Scoop for a classroom robot, 3,000 a year. It picks up small pieces, from toy bricks to steel nuts, up to 50 g in all. It holds pieces from 5 mm up and is at least 55 mm wide inside.

Datum: the lift axis, at the face of the drive disc on the robot's left.

- **Drive disc:** 19 mm, with M3 threads 7 mm each side of the axis and a 3.5 mm screw head in the middle.
- **Idle pivot:** a 3.95 mm shoulder on the same axis, 64.2 to 67.2 mm to the right of the disc's face.
- **Floor:** 37.5 mm below the axis.
- **Chassis nose:** 2.5 mm ahead of the axis, 23 mm below it.

The scoop swings 180 degrees from the floor, up and over. At the far end it must miss two screw heads that begin 18.5 mm behind the axis and rise 20.6 mm above it. Servo stall is 0.12 N m. Children handle it.

The scoop must lie flat on the floor to get under small bricks, so its floor is thin: 1.5 mm 5052 aluminium, laser cut. Back wall and two sides bend up from it, and the arms are part of the sides, so nothing is joined.

It is 68 mm wide and 65 mm inside, which puts the left arm on the disc and leaves the right arm about 0.7 mm of float each way on its shoulder. The left arm runs on past the axis for the second M3 screw. At stall an arm, 11 mm wide with 3.2 mm holes, sees 120 N mm / 29 mm³ = 4 MPa. Its neck, where it meets the side, is only 7.1 mm wide and sees up to 120 N mm / 12.6 mm³ = 9.5 MPa, still far below the 160 MPa that 5052-H32 bears before it yields.

The inner face of the back wall is 17.5 mm ahead of the axis. Swung right over, it passes the screw heads by 1 mm.

Slots 1.5 mm wide in floor and back let dust out and save 1.5 g. They keep in 5 mm bricks and nuts: an M2.5 nut, 5 mm across, can be as thin as 1.75 mm. Slots 3 mm wide would save 3 g, but an M3 nut, 5.5 mm across and 2.4 mm thick, could drop through them on edge. The back wall is 61 mm wide at its bend, to clear the side bends, and 65 mm above it, which leaves a gap of 1.5 mm at each end. At 61 mm all the way up, the gaps would be 2.5 mm, and the M3 nut could just slip through. The corners beside the bend stay open, but are only 3 mm high, too low for a 5 mm piece. Five teeth lead under the bricks; their tips have a 1.2 mm radius, and the piece is tumbled before anodising, for children's hands.

CAD program (build123d, mm):

```python
"""Bucket, lying level. X runs rearward and Z up from the lift axis; Y runs to the right from mid-width, which is 32.5 from the drive disc's face."""

from math import cos, radians, sin, tan
from build123d import *

SHEET, BEND_R = 1.5, 1.5
BEND_OUT = BEND_R + SHEET
LIFT_Z = 37.5
PIVOT_HOLE = 4.2
BUCKET_W, BUCKET_DROP, LIP_X, HEEL_X, BACK_W, BACK_TOP = 68, LIFT_Z, -45, -19, 65, -14
BACK_BEND_W = 61  # narrower than the wall above it, to clear the side bends
ARM_ANGLE, ARM_W, ARM_PITCH, ARM_HOLE, ARM_NOSE, DRIVE_HOLE = 15, 11, 7, 3.2, 4.8, 5
KNEE_X, THROAT = -24.7, (-26.4, -13.5)
TEETH, TOOTH_PITCH, TOOTH_W, TOOTH_L = 5, 10, 6.5, 4.8
SLOTS, SLOT_PITCH, SLOT_W, FLOOR_SLOT, BACK_SLOT = 8, 7.5, 1.5, (-40.5, -24), (-32.5, -17)  # an M2.5 nut can be as thin as 1.75


def row(count, pitch):
    """Evenly spaced places about zero."""
    return [(k - (count - 1) / 2) * pitch for k in range(count)]


def polar(r, angle):
    return r * cos(radians(angle)), r * sin(radians(angle))


def rounded_outline(*corners):
    """A face through corners (x, y) or (x, y, radius)."""
    with BuildSketch() as outline:
        Polygon(*[c[:2] for c in corners], align=None)
        for x, y, radius in (c for c in corners if len(c) == 3):
            fillet(outline.vertices().sort_by_distance((x, y, 0))[0], radius)
    face = outline.face()
    return face if face.normal_at().Z > 0 else -face


def bend_section(centre, start):
    """A quarter bend of the sheet about centre, from the angle start."""
    with BuildSketch() as section:
        with Locations(Location(centre, start)):
            Circle(BEND_OUT)
            Circle(BEND_R, mode=Mode.SUBTRACT)
            Rectangle(BEND_OUT, BEND_OUT, align=Align.MIN, mode=Mode.INTERSECT)
    return section.sketch


def arm_point(along, across=0):
    """A place on the arm, from the lift axis toward the bucket, with the bucket level."""
    c, s = polar(1, ARM_ANGLE)
    return -along * c - across * s, -along * s + across * c


def bucket_side(driven):
    """Side plate and arm above the bend, about the lift axis. The driven arm is longer, for the disc's screws."""
    foot, nose = -BUCKET_DROP + BEND_OUT, -ARM_NOSE if driven else 0
    edge = lambda x, across: (x, x * tan(radians(ARM_ANGLE)) + across / cos(radians(ARM_ANGLE)))
    with BuildSketch() as side:
        add(rounded_outline((LIP_X, foot), (HEEL_X, foot), (*edge(HEEL_X, -ARM_W / 2), 1.5), arm_point(nose, -ARM_W / 2),
                            arm_point(nose, ARM_W / 2), (*edge(KNEE_X, ARM_W / 2), 1.5), (*THROAT, 2)))
        with Locations(arm_point(nose)):
            Circle(ARM_W / 2)
        with Locations(*[arm_point(k * ARM_PITCH) for k in ((-1, 1, 2, 3) if driven else (1, 2, 3))]):
            Circle(ARM_HOLE / 2, mode=Mode.SUBTRACT)
        Circle((DRIVE_HOLE if driven else PIVOT_HOLE) / 2, mode=Mode.SUBTRACT)
    return side.sketch


def bucket_floor():
    half = BUCKET_W / 2 - BEND_OUT
    teeth = [corner for y in row(TEETH, -TOOTH_PITCH)
             for corner in ((LIP_X, y + TOOTH_W / 2, 1), (LIP_X - TOOTH_L, y, 1.2), (LIP_X, y - TOOTH_W / 2, 1))]
    with BuildSketch() as floor:
        add(rounded_outline((LIP_X, -half), (HEEL_X, -half), (HEEL_X, half), (LIP_X, half), *teeth))
        with Locations((sum(FLOOR_SLOT) / 2, 0)), GridLocations(0, SLOT_PITCH, 1, SLOTS):
            SlotOverall(FLOOR_SLOT[1] - FLOOR_SLOT[0], SLOT_W, mode=Mode.SUBTRACT)
    return floor.sketch


def bucket_back():
    """The back wall above its bend, in Y and Z."""
    foot, half = -BUCKET_DROP + BEND_OUT, BACK_W / 2
    with BuildSketch() as back:
        add(rounded_outline((-half, foot, 1), (half, foot, 1), (half, BACK_TOP, 1.5), (-half, BACK_TOP, 1.5)))
        with Locations((0, sum(BACK_SLOT) / 2)), GridLocations(SLOT_PITCH, 0, SLOTS, 1):
            SlotOverall(BACK_SLOT[1] - BACK_SLOT[0], SLOT_W, rotation=90, mode=Mode.SUBTRACT)
    return back.sketch


foot, half = -BUCKET_DROP + BEND_OUT, BUCKET_W / 2
with BuildPart() as bucket:
    extrude(Plane.XY.offset(-BUCKET_DROP) * bucket_floor(), SHEET)
    for side, start in ((-1, 180), (1, 270)):
        extrude(Plane.YZ.offset(LIP_X) * bend_section((side * (half - BEND_OUT), foot), start), HEEL_X - LIP_X)
        extrude(Plane.XZ.offset(-side * half) * bucket_side(driven=side < 0), SHEET, dir=(0, -side, 0))
    extrude(Plane.XZ * bend_section((HEEL_X, foot), 270), BACK_BEND_W / 2, both=True)
    extrude(Plane.YZ.offset(HEEL_X + BEND_R) * bucket_back(), SHEET)

result = bucket.part
```
